This housing of a robot gripper hangs under a round adapter, carries 2.5 kg, keeps splashes out and lets a radio through. Heights are from its lower edge; angles run anticlockwise from above, from the connectors.

A 136.8 mm plate fills the lowest 7.5 mm, with a 2 mm O-ring at 4.5 mm in a groove 134.1 mm across. Four posts end at 75.5 mm in M3 studs 6 mm long, at radius 59.5 mm and 27, 94, 197 and 274°. The adapter has a 110 mm bore, rim at 93.1, floor at 109.5, and M4 screws at 101 mm and 81, 171, 261 and 351°. Its 6 mm dowel ends at 100.5 mm, radius 25 mm, 227°. Two M10 × 0.75 connectors, flatted 4.6 mm above their axes, sit at 40.5 and 62.5 mm; their flanges are 15.8 and 13 mm across, each on a 14 mm sealing washer. We need 300 a year, at most 150 mm across.

ABS lets the radio through, and 300 a year carry the cost of a mould. The shell is a cup with a closed roof, so its only large joint is at the bottom. Its wall is 1.8 mm, with 0.6° of draft from 141 mm across at the mouth.

At the O-ring the bore is 137.3 mm. That leaves 1.6 mm for the 2 mm cord, a squeeze of 20%, and the mouth flares at 20° to lead the ring in.

The connectors share one upright line, so one slide forms both. Their spot faces are sunk 2.2 mm, deeper than the wall, so the inside is filled to a flat that leaves a 1.8 mm panel for the nuts.

Bosses 8 mm across hang from the roof to meet the posts, each tied to the wall by a rib. Above the roof, four lugs 109.7 mm across centre the adapter and seat on its floor. Two fins 6.3 mm apart take the dowel. Brass inserts go into the bosses and lugs.

CAD program (build123d, mm):

```python
"""Shell. z = 0 is its lower edge, and the connectors (ports) face -Y. The cap is the adapter.

POST_ANGLES and CAP_SCREW_ANGLES count from the gripper's front; add 47 to count from the connectors.
"""

import math
from build123d import *

SHELL_D, SHELL_H = 141, 92.5
DRAFT = 0.6  # the shell narrows upward to leave its mould
SHELL_WALL, MOUTH = 1.8, (0.8, 2.2)  # a lead-in of 20 degrees for the plate's O-ring: wide, high
LUG_D, LUG_ARC, LUG_PAD = 109.7, 30, (10, 4.6)  # four lugs on the roof centre the cap; each has a pad for its insert: wide, deep
FORK, FORK_GAP = (1.6, 8, 12), 6.3  # two fins that take the dowel's lower end and clock the body in the cap: thick, long, high
POST_R, POST_ANGLES = 59.5, (47, 150, 227, 340)  # posts under the roof carry the drives; uneven, so that these go in one way only
POST_L = 70
LEAD_IN = 0.8
INSIDE_R = 1
PORT_ANGLE = -47
SIGNAL_Z, SIGNAL_SPOT = 40.5, 22
POWER_Z, POWER_SPOT = 62.5, 15
PORT_SINK, PORT_DRAFT = 2.2, 2
PORT_PANEL = 1.8
PORT_THREAD = 10
PORT_FLAT = 4.6
PORT_PLAY = 0.15
CAP_SCREW_Z = 8.5
CAP_SCREW_ANGLES = (34, 124, 214, 304)
CAP_FLOOR = 17
FLANGE_PCD = 50
PLATE_T = 7.5
PLATE_FLOOR = 2.5
BASE_T = 3
BOSS_D = 8
INSERT_L = 6
M3_CLEAR = 3.4
M3_INSERT_HOLE = 4
M4_INSERT_HOLE = 5
SLOPE = math.tan(math.radians(DRAFT))
BASE_TOP = PLATE_FLOOR + BASE_T
POST_TOP = BASE_TOP + POST_L
UP, DOWN = (Align.CENTER, Align.CENTER, Align.MIN), (Align.CENTER, Align.CENTER, Align.MAX)
CUT = Mode.SUBTRACT
TURNS = (Rot(0, 0, 180), Rot(0, 0, 0))  # the second fin is the first one, turned half round


def polar(r, angle):
    return r * math.sin(math.radians(angle)), -r * math.cos(math.radians(angle))


def radial(r, angle, z):
    """A frame on the body's side whose z points outward."""
    return Rot(0, 0, angle) * Pos(0, -r, z) * Rot(90, 0, 0)


def turned(points):
    """A solid of revolution about z from (radius, z) corners."""
    with BuildPart() as solid:
        with BuildSketch(Plane.XZ):
            Polygon(*points, align=None)
        revolve(axis=Axis.Z)
    return solid.part


def shell_r(z):
    return SHELL_D / 2 - z * SLOPE


def port_face(z):
    """The spot face of a port, square to the shell's wall; the shell's own front is the side of the ports."""
    return Pos(0, PORT_SINK - shell_r(z), z) * Rot(90 - DRAFT, 0, 0)


def port_recesses(length):
    """The spot faces, so far outward, each with its flatted hole."""
    with BuildPart() as recesses:
        for z, spot in ((SIGNAL_Z, SIGNAL_SPOT), (POWER_Z, POWER_SPOT)):
            with BuildSketch(Plane(port_face(z))):
                Circle(spot / 2)
            extrude(amount=length, taper=-PORT_DRAFT)
            with BuildSketch(Plane(port_face(z)).offset(-PORT_PANEL)):
                Circle(PORT_THREAD / 2 + PORT_PLAY)
                with Locations((0, PORT_FLAT + PORT_PLAY)):
                    Rectangle(PORT_THREAD, 2, align=UP[1:], mode=CUT)
            extrude(amount=PORT_PANEL, taper=-PORT_DRAFT)
    return recesses.part


POSTS = [polar(POST_R, a) for a in POST_ANGLES]


def roof_lug():
    """One of the lugs that stand in the cap, on the front of the roof."""
    r, (width, depth), lean = LUG_D / 2, LUG_PAD, CAP_FLOOR * SLOPE
    with BuildPart() as lug:
        with BuildSketch(Plane.XZ):
            Polygon((r - depth, 0), (r, 0), (r - lean, CAP_FLOOR - 2 * LEAD_IN), (r - lean - LEAD_IN, CAP_FLOOR), (r - depth + lean, CAP_FLOOR), align=None)
        revolve(axis=Axis.Z)
        with BuildSketch():
            Circle(r + 1)
            Circle(r - SHELL_WALL, mode=CUT)
            with Locations((0, -r)):
                Rectangle(width, 2 * (depth + 1))
                Rectangle(2 * r * math.sin(math.radians(LUG_ARC / 2)), 2 * (depth + 1), mode=Mode.INTERSECT)
        extrude(amount=CAP_FLOOR, taper=DRAFT, mode=Mode.INTERSECT)
    return lug.part


def shell_moulding():
    """The shell's own front is the side of the ports."""
    roof, to_body = SHELL_H - SHELL_WALL, Rot(0, 0, -PORT_ANGLE)
    inner = lambda z: shell_r(z) - SHELL_WALL
    ledge = PLATE_T + 1
    with BuildPart() as flat:  # for the port nuts
        add(turned([(0, ledge), (inner(ledge) + SHELL_WALL / 2, ledge), (inner(roof) + SHELL_WALL / 2, roof), (0, roof)]))
        split(bisect_by=Plane(port_face(SIGNAL_Z)).offset(-PORT_PANEL), keep=Keep.TOP)
    with BuildPart() as fin:
        with BuildSketch(Plane.XY):
            with Locations(((FORK_GAP + FORK[0]) / 2, 0)):
                Rectangle(*FORK[:2])
        extrude(amount=FORK[2], taper=DRAFT)
        chamfer(fin.edges().group_by(Axis.Z)[-1].sort_by(Axis.X)[0], LEAD_IN)
    with BuildPart() as shell:
        with BuildSketch(Plane.XZ):
            Polygon((inner(MOUTH[1]) + MOUTH[0], 0), (shell_r(0), 0), (shell_r(SHELL_H), SHELL_H), (0, SHELL_H), (0, roof), (inner(roof), roof), (inner(MOUTH[1]), MOUTH[1]), align=None)
            fillet(vertices().group_by(Axis.Y)[-2].sort_by(Axis.X)[-1], INSIDE_R)
            fillet(vertices().group_by(Axis.Y)[-1].sort_by(Axis.X)[-1], 0.5)
        revolve(axis=Axis.Z)
        add(flat.part)
        add(port_recesses(2 * PORT_SINK), mode=CUT)
        with Locations([to_body * Rot(0, 0, a) * Pos(0, 0, SHELL_H) for a in CAP_SCREW_ANGLES]):
            add(roof_lug())
        with Locations([to_body * Pos(0, FLANGE_PCD / 2, SHELL_H) * turn for turn in TURNS]):
            add(fin.part)
        # A boss for each post, tied to the wall by a rib
        for angle in POST_ANGLES:
            with BuildSketch(Plane(to_body * Rot(0, 0, angle) * Pos(0, -POST_R, roof))):
                Circle(BOSS_D / 2)
                Rectangle(0.7 * SHELL_WALL, inner(roof) + SHELL_WALL / 2 - POST_R, align=DOWN[1:])
            extrude(amount=POST_TOP - roof, taper=DRAFT)
        with Locations([to_body * Pos(x, y, POST_TOP) for x, y in POSTS]):
            Cylinder(M3_INSERT_HOLE / 2, INSERT_L + 0.5, align=UP, mode=CUT)
            Cone(M3_INSERT_HOLE / 2, M3_CLEAR / 2, roof - POST_TOP - 1, align=UP, mode=CUT)
    return shell.part


LUG_HOLES = [radial(LUG_D / 2, a - PORT_ANGLE, SHELL_H + CAP_SCREW_Z) for a in CAP_SCREW_ANGLES]

moulding = shell_moulding()
with BuildPart() as shell:
    add(moulding)
    with Locations(LUG_HOLES):
        Hole(M4_INSERT_HOLE / 2, LUG_PAD[1] + 1)

result = shell.part
```
